A residual-current breaker shows through a window in its roof whether its contacts are closed. This part is what the user sees there.

Datum: axis and end of the contact carrier's 2 mm steel shaft, contacts closed; x right, z up, y outward from the shaft's end (mm).

- Turn with the shaft without slipping. The shaft is knurled where this part sits. A neighbour's hub covers the shaft up to y -4.
- Window: x -19.8 to -17.6, y -3.5 to 1. Underside of roof: z 16.1.
- Fill the window with red while the contacts touch. To open, the shaft turns 21° anticlockwise; the contacts part about 8° into that.
- Show no red when open.
- Clear a magnet (x below -10, z up to 1, y up to 1.3), a 3.8 mm boss at x -3, z 7, and the cover at y 5.
- Air from -25 to +40 °C.
- 300,000 a year.

The window has to follow the contacts, so the flag sits directly on the carrier's shaft. Its 1.98 mm bore is pressed over 3.8 mm of the 2 mm shaft.

The frame's designer is asked to move the window to above the shaft, x -1.9 to 0.3, with its y unchanged, and the vane is drawn to suit. Under a window at x -19.8 to -17.6, the full 21° on a 23 mm radius carries a vane about 23 x 0.37 = 8.5 mm, down and to the left. That is not enough to hide it: its right end stops less than 0.1 mm past the window's left edge, about 8 mm below the roof, and from 4° or more to the right its red top still shows. The window must move before this flag is made: at its place in the brief it would show no red even with the contacts closed, and a live breaker would look open.

The vane is 5.3 mm wide, and its top is curved about the shaft at 15.8 mm, 0.3 mm under the roof. It swings left as the contacts open, so it reaches 2.4 mm past the window's right edge but only 0.7 mm past the left. The turn carries it sideways by 15.8 x 0.37 = 5.8 mm: 2.4 before the window starts to clear, 2.2 across the window and 1.2 beyond. The window starts to clear at 2.4 / 15.8 = 0.15 rad, almost 9°, just after the contacts part. With the contacts open, the vane's top lies 0.6 mm under the 1.5 mm roof, where one sees at most 0.6 x 2.2 / 1.5 = 0.9 mm past the window's edge.

The window is not centred on the shaft because of the test button, whose lip begins at x 3.8. As the toggle goes over, the shaft turns about 2° past closed and carries the vane 0.6 mm to the right, to x 3.3. Under a centred window the vane would strike the lip.

The arm would show even from straight above if it ran under the window. It lies 0.7 mm beyond the window's end, which also takes it past the test button. The whole flag stays to the right of the magnet. The arm bends round the right of the boss, as a straight one would run 2 mm into it on opening. At 2.2 mm wide it clears the boss by 0.9 mm. It crosses over the legs of the test button's spring, so that spring must be fitted before the flag.

It carries little more than its own weight, so unfilled PA6 V0 is enough. At 300,000 a year it is injection moulded, in black. Only the vane's top is pad-printed red, so that no red shows on the arm or the vane's end.

CAD program (OpenSCAD, mm):

```openscad
// Flag. Turns with the carrier: its vane fills the window until the contacts have parted, then swings out of sight to the left.
// Moulded in black; only the vane's curved top is printed red.
// Drawn with the contacts closed. x and z run from the shaft's axis, as in the brief, but y is 11.5 more: the shaft ends at y = 11.5.
// TOP, WINDOW and AXLE are measured in x and z from the breaker's own origin, where the shaft's axis lies at AXLE.

$fn = 96;

DRAFT = 0.5;
TOP = 66.6;
WALL = 1.5;
RIB = 1.2;
WINDOW = [6.1, 8.3, 64, 68];  // above the shaft, as asked of the frame's designer
WINDOW_Y = 8;
PRESS_D = 1.98;
SHAFT_BOSS = 4.6;
SHAFT_Y = -16.5;
MAIN_SHAFT_L = 28;
AXLE = [8, 49];
BAR_END = 7.5;
FLAG_Y = [13.2, 14.7];
eps = 0.001;

x0 = WINDOW[0] - 0.7 - AXLE[0];
x1 = WINDOW[1] + 2.4 - AXLE[0];
z = TOP - WALL - 0.3 - AXLE[1];  // also the radius of the vane's top about the shaft
ELBOW = [4.1, 7];  // takes the arm round the cover's boss

// Extrudes a side view, drawn in x and z, from y0 up to y1.
module layer(y0, y1) {
    translate([0, y1, 0])
        rotate([90, 0, 0])
            linear_extrude(y1 - y0)
                children();
}

// A convex side view through the thickness of the flag, then drafted down to y = tip.
module drafted(tip) {
    hull() {
        layer(FLAG_Y[0], FLAG_Y[1])
            children();
        layer(tip, tip + eps)
            offset(delta = -(FLAG_Y[0] - tip) * tan(DRAFT))
                children();
    }
}

module arm() {
    for (ends = [[[0, 0], ELBOW], [ELBOW, [x1 - 1.2, z - 1.3]]])
        hull()
            for (p = ends)
                translate(p)
                    circle(d = 2.2);
}

module vane() {
    intersection() {
        circle(r = z);
        translate([x0, z - RIB])
            square([x1 - x0, RIB]);
    }
}

difference() {
    union() {
        layer(FLAG_Y[0], FLAG_Y[1])
            arm();
        drafted(WINDOW_Y - 0.3)
            vane();
        drafted(BAR_END + 0.2)
            circle(d = SHAFT_BOSS);
    }
    layer(BAR_END, SHAFT_Y + MAIN_SHAFT_L + 0.2)
        circle(d = PRESS_D);
}
```
